- The roof over a robot's battery tunnel. It keeps rain out and carries equipment on both faces.
- Datum: centreline at the tunnel's rear end; x right, y forward.
- It lies on two upright 10 mm plates, y 0 to 10 and y 410 to 420. Their top edges have M4 threads at x -45 and 98, y 5, and at x ±70, y 415. Sloping side covers leave 215.6 mm between them.
- On top: radio box, four M4 at x -28 and 68, y 9 and 137; modem, two M4 at x -15 and 55, y 98; tether reel, two M5 threads in its foot at x -72, y 24 and 64.
- Below: video switch, two M4 at x 0, y 225 and 335; circuit board, four M2.5 at x ±29, y 154 and 196.
- Three M12 cable glands: (-88, 200), (66, 44), (66, 66).
- The tether pulls about 40 N, 208 mm above the deck.
- Six a year.

This is a flat plate with many holes, so it is laser-cut from 5052, then drilled and tapped in a jig. It measures 215 x 420 mm, which leaves a thin line for sealant along each side cover.

Threads set the 8 mm thickness. The M4 holes go right through, and the equipment's screws find 5 or 6 mm of thread without inserts. Thread locker on the screws seals these holes. The board's M2.5 holes are blind and stop nearly 3 mm below the top face, so four possible leaks never exist.

The reel is screwed from below through clearance holes. Thread locker doesn't shut these two, and under a dry foot rain would creep in and down past the screws, so the reel's foot is bedded in sealant. It needs a fresh bed whenever it has been off. The tether's pull makes about 8 N m at the deck, or some 200 N on a screw, which hardly loads the plate.

Four countersunk M4 screws go down into the edges of the two upright plates and leave the top flush there. Their clearance holes open onto those edges, so the roof lies on a bead of sealant there too.

CAD program (build123d, mm):

```python
"""Top deck, drawn about the robot's datum: the tunnel's rear end is at y = -450, and the deck's underside at z = 424."""

from dataclasses import dataclass, replace
from build123d import *

RIGHT = Vector(1, 0, 0)
UP = Vector(0, 0, 1)
DOWN = Vector(0, 0, -1)
CUT = Mode.SUBTRACT
BOTH = (-1, 1)
PITCH = {2.5: 0.45, 3: 0.5, 4: 0.7, 5: 0.8, 6: 1, 8: 1.25, 10: 1.5, 12: 1.75}
CLEARANCE = {2.5: 2.9, 3: 3.4, 4: 4.5, 5: 5.5, 6: 6.6, 8: 9, 10: 11}
CAP, BUTTON, SUNK, HEX, SPOKE = "ISO4762", "ISO7380", "ISO10642", "ISO4017", "spoke"


def facing(point, way, x_dir=None):
    """The place at that point whose z axis points that way."""
    return Location(Plane(origin=point, z_dir=way, x_dir=x_dir))


def spot(frame, point):
    return (frame * Pos(point)).position


def aim(frame, way):
    return spot(frame, way) - frame.position


@dataclass(frozen=True)
class Screws:
    """Like screws: where their heads bear, and the way that their shanks point."""

    kind: str
    size: float
    length: float
    seats: list
    way: Vector

    def at(self, frame):
        return replace(self, seats=[spot(frame, seat) for seat in self.seats], way=aim(frame, self.way))

    @property
    def name(self):
        return {CAP: "Cap screw", BUTTON: "Button screw", SUNK: "Countersunk screw", HEX: "Hexagon bolt", SPOKE: "Spoke"}[self.kind] + f" M{self.size}x{self.length}"


HULL_Y = 450
ROOF_Z = 432
FRAME_T = 10
DECK_T = 8
ROOF_UNDER = ROOF_Z - DECK_T
STEP_Y = -30  # the battery tunnel ends here, and the front deck begins
FRAME_YS = (-HULL_Y + FRAME_T / 2, STEP_Y - FRAME_T / 2, HULL_Y - FRAME_T / 2)
ROOF_X = 107.5
RADIO_Y = (-432, -322)
RADIO_T = 2
REEL_Y = -406
BOARD_T = 1.6
SPACER_T = 3
DRIVER = (66, 50)
ENCODER = (30, 22)
REEL_DRIVER = facing((0, -275, ROOF_UNDER), DOWN, RIGHT)
VIDEO_SWITCH = (96, 100, 30)
MODEM = (44, 60, 22)
MODEM_PLACE, VIDEO_PLACE = Pos(20, -352, ROOF_Z) * Rot(0, 0, 90), facing((0, -170, ROOF_UNDER), DOWN, RIGHT)


def board_screws(size, lift=0):
    corners = [(size[0] / 2 - 4, y * (size[1] / 2 - 4)) for y in BOTH] + [(4 - size[0] / 2, y * (size[1] / 2 - 4)) for y in BOTH if size != ENCODER]
    return Screws(CAP, 2.5, 8 + lift, [(x, y, SPACER_T + BOARD_T) for x, y in corners], DOWN)


def module_screws(size):
    return Screws(CAP, 4, 8, [(0, y * (size[1] / 2 + 5), 3) for y in BOTH], DOWN)


ROOF_SCREWS = Screws(SUNK, 4, 20, [(x, y, ROOF_Z) for x in (-45, 98) for y in FRAME_YS[:1]] + [(x, FRAME_YS[1], ROOF_Z) for x in (-70, 70)], DOWN)
RADIO_SCREWS = Screws(BUTTON, 4, 8, [(x, y, ROOF_Z + RADIO_T) for x in (-28, 68) for y in (RADIO_Y[0] - 9, RADIO_Y[1] + 9)], DOWN)
REEL_FOOT_SCREWS = Screws(CAP, 5, 16, [(-72, REEL_Y + y, ROOF_UNDER) for y in (-20, 20)], UP)  # the foot is bedded in sealant, which shuts their clearance holes


def figure(corners):
    """A flat outline through (u, v) or (u, v, corner radius)."""
    with BuildSketch(mode=Mode.PRIVATE) as sketch:
        Polygon(*[corner[:2] for corner in corners], align=None)
        for u, v, radius in [corner for corner in corners if len(corner) > 2 and corner[2]]:
            fillet(sketch.vertices().sort_by_distance((u, v, 0))[0], radius)
    return sketch.face()


def oblong(u, v, radius=0):
    """The corners of a rectangle that spans u and v; a single number spans from minus to plus."""
    (u0, u1), (v0, v1) = [span if isinstance(span, tuple) else (-span, span) for span in (u, v)]
    return [(u0, v0, radius), (u1, v0, radius), (u1, v1, radius), (u0, v1, radius)]


def slab(outline, axis, span, mode=Mode.ADD):
    """Extrudes an outline over a span of an axis; it is drawn in (y, z), (x, z) or (x, y)."""
    low, high = sorted(span) if isinstance(span, tuple) else (-span, span)
    plane = {"x": Plane.YZ.offset(low), "y": Plane.XZ.offset(-high), "z": Plane.XY.offset(low)}[axis]
    extrude(plane * (figure(outline) if isinstance(outline, list) else outline), high - low, dir=plane.z_dir, mode=mode)


def block(x, y, z, radius=0, mode=Mode.ADD):
    slab(oblong(x, y, radius), "z", z, mode)


def rods(d, starts, way, length, mode=Mode.ADD):
    add([Solid.make_cylinder(d / 2, length, Plane(origin=start, z_dir=way)) for start in starts], mode=mode)


def holes(d, starts, way, depth):
    rods(d, starts, way, depth, CUT)


def cones(d, starts, way, mode=CUT):
    """Countersinks of 90 degrees."""
    add([Solid.make_cone(d / 2, 0.5, d / 2 - 0.5, Plane(origin=start, z_dir=way)) for start in starts], mode=mode)


def clear(*sets, counterbore=0):
    """Clearance holes, countersunk or counterbored for the heads."""
    for screws in sets:
        holes(CLEARANCE[screws.size], screws.seats, screws.way, screws.length)
        if screws.kind == SUNK:
            cones(2.25 * screws.size, screws.seats, screws.way)
        if counterbore:
            holes(1.5 * screws.size + 2, screws.seats, -screws.way, counterbore)


def tap(*sets, through=0):
    """Tapped holes: blind, with room under the tip and the core hole drilled on, or through so much further."""
    for screws in sets:
        pitch = PITCH[screws.size]
        holes(screws.size, screws.seats, screws.way, screws.length + (through or 2 * pitch))
        if not through:
            holes(screws.size - pitch, screws.seats, screws.way, screws.length + 4 * pitch)


ROOF_GLAND, MOTOR_GLAND, RADIO_GLAND = (-88, -250), (66, REEL_Y), (66, -384)  # the last two lie under the radio box
ROOF_GLANDS = [(*point, ROOF_Z) for point in (ROOF_GLAND, MOTOR_GLAND, RADIO_GLAND)]

with BuildPart() as deck:
    block(ROOF_X, (-HULL_Y, STEP_Y), (ROOF_UNDER, ROOF_Z))
    holes(12, ROOF_GLANDS, DOWN, DECK_T)
    clear(ROOF_SCREWS, REEL_FOOT_SCREWS)
    tap(RADIO_SCREWS, module_screws(MODEM).at(MODEM_PLACE), module_screws(VIDEO_SWITCH).at(VIDEO_PLACE), through=5)
    tap(board_screws(DRIVER).at(REEL_DRIVER))

result = deck.part
```
